This part carries a motor's power receptacle on top of its housing and shelters the leads. 5,000 a year. Datum: receptacle axis and flat housing top; "behind" is toward the encoder.

- Receptacle: flange 50.8 square; body 38 across, 8 deep below it; four M4 on a 39.7 square, with a bonded seal under each head, run through into the housing.
- Its gasket has a bore of 44. This gasket and the one on the housing must each be squeezed to 1.2, never further.
- Leads rise through a window 14 long and 30 wide, centred 18.5 behind the axis.
- Four leads of 3.2, bent to 10 radius, need room for a loop in front.
- The housing ends 33.5 behind the axis; its top is 83 wide, but grooves run along it from 28 either side of the middle, and the gasket must seal between them.
- The receptacle's flange may lie at most 43 up.
- IP65. Box and receptacle shell must be earthed; the earth cable ends in an M4 ring terminal.

A thin hood with bosses, made 5,000 times a year, suits die casting in A380. Metal also gives the earth path. Walls are 3 mm, drafted inside and out, and the mould parts at the rim.

The hood is about 68 mm long and 53 wide. It reaches well forward of the receptacle, with a bowed front, so the lead loop has room there. At 26.7 mm high, plus 1.2 mm for each gasket, it puts the flange 29.1 mm above the housing.

Metal stops set the squeeze. Below, two feet stand 1.2 mm proud of the rim and land on the housing. On top, a ring of the same height, 43.6 mm across, fits inside the gasket's bore. It is left unpainted, so the receptacle's flange earths on it.

Four bosses with cored holes take the long M4 screws. A fifth boss, run into the front wall, is tapped M4 for the earth terminal; its face is left unpainted too.

The part in CadQuery (millimetres):

```python
"""Connector box.

x runs toward the encoder, with the receptacle's axis at x = 116.5, y = 0; z is up from the rim, which stands 1.2 above the housing's top.
"""

import math
import cadquery as cq

DRAFT, CORE_DRAFT = 1.5, 2.5  # die castings, outside and inside
ROOT_R = 0.8
GASKET_GAP = 1.2
CLEAR = {3: 3.4, 4: 4.5, 6: 6.6}  # clearance holes by screw
PITCH = {3: 0.5, 4: 0.7, 6: 1}
POWER_Z = 116.5
POWER_PITCH = 39.7
POWER_HOLE = 40
POWER_STOP_D = 43.6
BOX_H, BOX_BOW = 26.7, 3
BOX_ROWS = ((0, 80.5, 145, 26.3), (14, 82, 144.6, 25.9), (BOX_H, 85, 144.2, 25.5))  # height, front corners, back, half width
BOX_WALL, BOX_BOSS_R, BOX_RIB_Y, BOX_FOOT_Y, BOX_FOOT_L, BOX_FOOT_W = 3, 4.5, 20.4, 22.2, 14, 2
BOX_EARTH_AT = (91, 0)
BOX_EARTH_H = 14.5
BOX_EARTH_BOSS = 8.4
BOX_EARTH_THREAD = 7.2


def tan(degrees):
    return math.tan(math.radians(degrees))


def square_of(x, y, centre=0):
    return [(centre + x, y), (centre - x, y), (centre - x, -y), (centre + x, -y)]


def outline(corners, z):
    """A closed wire at height z through corners (x, y, radius)."""
    points = [cq.Vector(x, y) for x, y, _ in corners]
    wire = level(z)
    for k, (p, (_, _, r)) in enumerate(zip(points, corners)):
        a, b = (points[k - 1] - p).normalized(), (points[(k + 1) % len(points)] - p).normalized()
        half = a.getAngle(b) / 2
        leg = r / math.tan(half)
        start, end = p + a * leg, p + b * leg
        middle = p + (a + b).normalized() * (r / math.sin(half) - r)
        wire = wire.lineTo(start.x, start.y) if k else wire.moveTo(start.x, start.y)
        wire = wire.threePointArc((middle.x, middle.y), (end.x, end.y))
    return wire.close().val()


def level(z):
    return cq.Workplane("XY", origin=(0, 0, z))


def cones(places, d, z, height, draft):
    """Drafted bosses or core pins, d across at z and narrowing over the height (negative: toward -z)."""
    return level(z).pushPoints(places).circle(d / 2).extrude(height, taper=draft)


POWER_SCREWS = square_of(POWER_PITCH / 2, POWER_PITCH / 2, POWER_Z)


def box_corners(front, back, half, r):
    """The plan of the connector box, whose front is bowed."""
    lean = 2 * BOX_BOW / half
    return [(back, half, r), (front, half, r), (front - 2 * BOX_BOW, 0, 0.85 * half * math.hypot(1, lean) / lean), (front, -half, r), (back, -half, r)]


def box_casting():
    (_, front, back, half), (_, top_front, _, _) = BOX_ROWS[0], BOX_ROWS[-1]
    room, lean = BOX_H - BOX_WALL, (BOX_H - BOX_WALL) * tan(CORE_DRAFT)

    skin = cq.Workplane(obj=cq.Solid.makeLoft([outline(box_corners(*row, 2), h) for h, *row in BOX_ROWS]))
    skin = skin.faces(">Z").edges().fillet(1)

    # for the earth screw; it runs into the front wall
    x, y = BOX_EARTH_AT
    r = BOX_EARTH_BOSS / 2
    boss = (
        level(room)
        .moveTo(x - 2 * BOX_EARTH_BOSS, y - r)
        .lineTo(x, y - r)
        .threePointArc((x + r, y), (x, y + r))
        .lineTo(x - 2 * BOX_EARTH_BOSS, y + r)
        .close()
        .extrude(BOX_EARTH_H - room, taper=DRAFT)
        .intersect(skin.translate((BOX_WALL / 2, 0, 0)))
    )

    cavity = cq.Solid.makeLoft(
        [
            outline(box_corners(front + BOX_WALL, back - BOX_WALL, half - BOX_WALL, 2), 0),
            outline(box_corners(top_front + BOX_WALL - 1, back - BOX_WALL - lean, half - BOX_WALL - lean, 2), room),
        ],
        True,
    )
    part = skin.cut(cq.Workplane(obj=cavity))
    part = part.union(cones(POWER_SCREWS, 2 * BOX_BOSS_R + 2 * room * tan(DRAFT), room, -room, DRAFT))

    # the rear bosses run into the corners
    rear = POWER_Z + POWER_PITCH / 2
    length = back - BOX_WALL / 2 - rear
    part = part.union(
        level(room)
        .pushPoints([(rear + length / 2, side * POWER_PITCH / 2) for side in (1, -1)])
        .rect(length, 2 * BOX_BOSS_R + 0.4)
        .extrude(-room, taper=DRAFT)
    )

    # the inside corners in which walls and bosses meet the roof
    part = part.edges().filter(lambda edge: abs(edge.Center().z - room) < 0.01).fillet(ROOT_R)
    part = part.union(boss)

    # two ribs, whose feet stop the gasket's squeeze
    width = half - BOX_WALL / 2 - BOX_RIB_Y
    part = part.union(
        level(room)
        .pushPoints([(POWER_Z, side * (BOX_RIB_Y + width / 2)) for side in (1, -1)])
        .rect(BOX_FOOT_L + 2, width)
        .extrude(-room, taper=DRAFT)
    )
    part = part.union(
        level(0)
        .pushPoints([(POWER_Z, BOX_FOOT_Y), (POWER_Z, -BOX_FOOT_Y)])
        .slot2D(BOX_FOOT_L, BOX_FOOT_W)
        .extrude(-GASKET_GAP, taper=3 * DRAFT)
    )

    part = part.union(cones([(POWER_Z, 0)], POWER_STOP_D, BOX_H, GASKET_GAP, 3 * DRAFT))  # the receptacle's flange stops on this bare ring, which earths it
    part = part.cut(cones(POWER_SCREWS, CLEAR[4] + 2 * BOX_H * tan(DRAFT), 0, BOX_H, DRAFT))
    return part.cut(cones([(POWER_Z, 0)], POWER_HOLE + 0.6, room, BOX_WALL + GASKET_GAP, 2 * CORE_DRAFT))


def drilling(place, d, z, depth):
    """A threaded hole going up from z, depth deep; its tap drill runs on for three pitches and a point."""
    core, bottom = (d - PITCH[d]) / 2, depth + 3 * PITCH[d]
    return (
        cq.Workplane("XZ", origin=(*place, z))
        .polyline([(0, 0), (d / 2, 0), (d / 2, depth), (core, depth), (core, bottom), (0, bottom + core * tan(20))])
        .close()
        .revolve(360, (0, 0, 0), (0, 1, 0))
    )


result = box_casting().cut(drilling(BOX_EARTH_AT, 4, BOX_EARTH_H, BOX_EARTH_THREAD))
```
